- Closes the underside of a push rod's gear case and passes the rod's whole thrust to a hinge below.
- Datum: the joint face with the case, at the screw's axis; x points to the motor.
- Case: outline x = -31 to 96, y = ±31, open inside over 53 mm round the screw. M4 threads at (-26.5,±17), (45,±25), (88,±23); 3 mm dowels at (33,25) and (75,-25), projecting 5 mm.
- Turning parts begin 4 mm above the joint face.
- Idler shaft at (38.5,0): its lower bearing, 8 x 16 x 5, lies wholly below the joint face. The outer ring slides in; the inner ring must turn free.
- Hinge foot: 59 x 24 or 44 x 34 mm, M4 threads at (±18,±7), tongue 24 x 8 x 1.8 along x.
- A fixed hinge support lies 17 mm below the joint face.
- Thrust: 1200 N either way in a jam.
- Ten a year.

The cover is a structural plate, because the thrust comes in round the case's rim and leaves through a narrow foot in the middle. It is milled from 6061-T6 plate in two set-ups.

It is 8 mm thick. Beside the narrower foot, 600 N acts on a 14.5 mm overhang, and 59 mm of plate resists: 8700 / 629 = 14 MPa. The same thickness holds the 5 mm bearing, plus 1 mm of relief under its inner ring, and leaves 2 mm of floor. It also stays 9 mm above the hinge support.

The foot's screws go in from above and the case's from below. All heads are sunk 4 mm, flush, so none reaches the turning parts or the hinge.

Two dowel holes place the idler's seat under its partner in the case. A groove 2 mm deep on the underside takes the foot's tongue.

The model, in CadQuery:

```python
"""Case cover. z = 0 is its underside; the joint face with the case, the brief's datum, lies at z = 8."""

import cadquery as cq

METRIC = {2: (0.4, 2.4, 4.4, 3.8, 1.5), 2.5: (0.45, 2.9, 5, 4.5, 2), 3: (0.5, 3.4, 6, 5.5, 2.5), 4: (0.7, 4.5, 7.5, 7, 3),
          5: (0.8, 5.5, 9.5, 8.5, 4), 6: (1, 6.6, 11, 10, 5), 8: (1.25, 9, 15, 13, 6), 10: (1.5, 11, 18, 16, 8)}
B688 = (8, 16, 5)
LEAD = 0.5
IDLER_SEAT = B688[1]
TONGUE_L, TONGUE_W, TONGUE_H = 24, 8, 2  # round-ended tongue that locates and clocks a bolted piece
DOWEL_D, DOWEL_L = 3, 10
FOOT_SCREWS = [(x * 18, y * 7) for x in (-1, 1) for y in (-1, 1)]
ROD_W = 62
ROD_CORNER = 4
COVER_Z = 139
CASE_Z = 147
ROD_MODULE = 1
SCREW_TEETH = 48
IDLER_TEETH = 29
MOTOR_TEETH = 24
IDLER_X = ROD_MODULE * (SCREW_TEETH + IDLER_TEETH) / 2
MOTOR_X = IDLER_X + ROD_MODULE * (IDLER_TEETH + MOTOR_TEETH) / 2
COVER_SCREWS = [(x, s * y) for x, y in ((-26.5, 17), (45, 25), (88, 23)) for s in (-1, 1)]
COVER_DOWELS = [(33, 25), (75, -25)]

CASE_X = (-ROD_W / 2, MOTOR_X + ROD_W / 2)

thick = CASE_Z - COVER_Z
cover = (
    cq.Workplane("XY")
    .center(sum(CASE_X) / 2, 0)
    .rect(CASE_X[1] - CASE_X[0], ROD_W)
    .extrude(thick)
    .edges("|Z")
    .fillet(ROD_CORNER)
)
cover = (
    cover.faces(">Z")
    .workplane(origin=(0, 0, thick))
    .pushPoints([(IDLER_X, 0)])
    .cboreHole(13.5, IDLER_SEAT, B688[2], depth=B688[2] + 1)
    .faces(">Z")
    .edges(cq.selectors.RadiusNthSelector(-1))
    .chamfer(LEAD)
)
cover = (
    cover.faces(">Z")
    .workplane(origin=(0, 0, thick))
    .pushPoints(FOOT_SCREWS)
    .cboreHole(METRIC[4][1], METRIC[4][2], 4)
)
cover = (
    cover.faces("<Z")
    .workplane(origin=(0, 0, 0))
    .pushPoints(COVER_SCREWS)
    .cboreHole(METRIC[4][1], METRIC[4][2], 4)
)
cover = (
    cover.faces(">Z")
    .workplane(origin=(0, 0, thick))
    .pushPoints(COVER_DOWELS)
    .hole(DOWEL_D, DOWEL_L / 2 + 1)
)
cover = (
    cover.faces("<Z")
    .workplane(origin=(0, 0, 0))
    .slot2D(TONGUE_L, TONGUE_W)
    .cutBlind(-TONGUE_H)
)

result = cover
```
